This door closes the bay for three AA cells on a toy robot's back. Only a tool may open it, its screw must stay with it, and it must hold the cells down in a fall.

Sizes are from the centre of the bay's floor, with y along the cells. The recess is 48.5 x 58.7 mm with 1.5 mm corners, and its ledge is 15.6 mm up. The outside of the pack is 17 mm up. At the -y end a tongue of the recess, 8.7 mm wide with a round end, runs out to the screw at y = -34.3. Round the screw is a pocket of 7.5 mm diameter, with its floor 13.4 mm up and a pilot hole below.

At the +y end two notches, 4.4 mm wide at x = ±7.5, run under the pack's wall to y = 32.2, from 13.8 to 15.6 mm up.

The cells' tops lie 14.75 mm up. The screw is 2.3 x 8 with a 4.4 mm head and a 1.7 mm waist, 2.2 mm long, under it.

One end hooks in and the other takes the single screw, so the door is a flat ABS moulding, 1.4 mm thick and flush with the pack. It has 0.15 mm of gap all round.

Two hooks, 4 mm wide and 1.3 mm thick, reach 2 mm past the door's edge into the notches. Their tips lie wholly beyond the plate, so the mould's cavity can step down over them and no slide is needed.

At the screw a 7.2 mm boss goes down to the pocket's floor. The head sinks into a 5 mm counterbore and bears on 1.6 mm of plastic. The hole below it is 2.0 mm: the 1.7 mm waist turns freely in it, and the 2.3 mm thread cannot drop out.

Three ribs across the inside end 0.25 mm above the cells. They keep the cells from jumping off their contacts and stiffen the plate.

The part in CadQuery (millimetres):

```python
"""Pack door."""

import math
import cadquery as cq

SCREW = (2.3, 8, 4.4, 1.9)
WELL_FLOOR = 1.6
CELL_D, CELL_L, CELL_PITCH = 14.3, 50.3, 15  # IEC R6 (AA)
CONTACT_T = 0.4
SPRING_FITTED = 4.5
BAY_L, BAY_DEEP, CELL_UP, DOOR_T = CELL_L + SPRING_FITTED + 2 * CONTACT_T, 17, 7.6, 1.4
DOOR_SCREW, DOOR_SEAT, HOOK_W = -BAY_L / 2 - 6.5, 13.4, 4
KEEPER_D = 2.0
CELL_RIBS = (-20, 0, 20)


def door_plate(count):
    x, y, tab = count * CELL_PITCH / 2 + 1.6, BAY_L / 2 + 1.4, 4.2
    end = DOOR_SCREW - tab
    plate = (
        cq.Workplane("XY", origin=(0, 0, ledge))
        .rect(2 * x, 2 * y)
        .extrude(DOOR_T)
        .edges("|Z")
        .fillet(1.5)
    )
    screw_tab = (
        cq.Workplane("XY", origin=(0, end, ledge))
        .box(2 * tab, -end, DOOR_T, centered=(True, False, False))
        .edges("|Z and <Y")
        .fillet(tab - 0.2)
    )
    return plate.union(screw_tab)


def hook_xs(count):
    """One hook between each two cells."""
    return [(k + 1 - count / 2) * CELL_PITCH for k in range(count - 1)]


count = 3

ledge, y = BAY_DEEP - DOOR_T, BAY_L / 2
door = door_plate(count)

# Screw boss, with its drafted well and the keeper's hole
seat = cq.Workplane("XY", origin=(0, DOOR_SCREW, DOOR_SEAT))
door = door.union(seat.circle(7.2 / 2).extrude(ledge - DOOR_SEAT))

well_r = (SCREW[2] + 0.6) / 2
well_z, well_top = DOOR_SEAT + WELL_FLOOR, BAY_DEEP + 1
well_wide = well_r + (well_top - well_z) * math.tan(math.radians(0.6))
well = (
    cq.Workplane("XZ", origin=(0, DOOR_SCREW, 0))
    .polyline([(0, well_top), (well_wide, well_top), (well_r, well_z), (0, well_z)])
    .close()
    .revolve(360, (0, 0, 0), (0, 1, 0))
)
door = door.cut(well).cut(seat.circle(KEEPER_D / 2).extrude(BAY_DEEP - DOOR_SEAT))

# Hooks
for x in hook_xs(count):
    hook = (
        cq.Workplane("YZ", origin=(x, 0, 0))
        .polyline([
            (y - 2, ledge + 0.5),
            (y - 2, ledge - 1.4),
            (y + 2.6, ledge - 1.4),
            (y + 3.4, ledge - 0.6),
            (y + 3.4, ledge - 0.1),
            (y + 1.4, ledge - 0.1),
            (y + 1.4, ledge + 0.5),
        ])
        .close()
        .extrude(HOOK_W / 2, both=True)
    )
    door = door.union(hook)

# Ribs over the cells
rib_z = CELL_UP + CELL_D / 2 + 0.25
ribs = (
    cq.Workplane("XY", origin=(0, 0, rib_z))
    .pushPoints([(0, at) for at in CELL_RIBS])
    .rect(count * CELL_PITCH - 6, 1)
    .extrude(ledge - rib_z)
)
door = door.union(ribs)

result = door
```
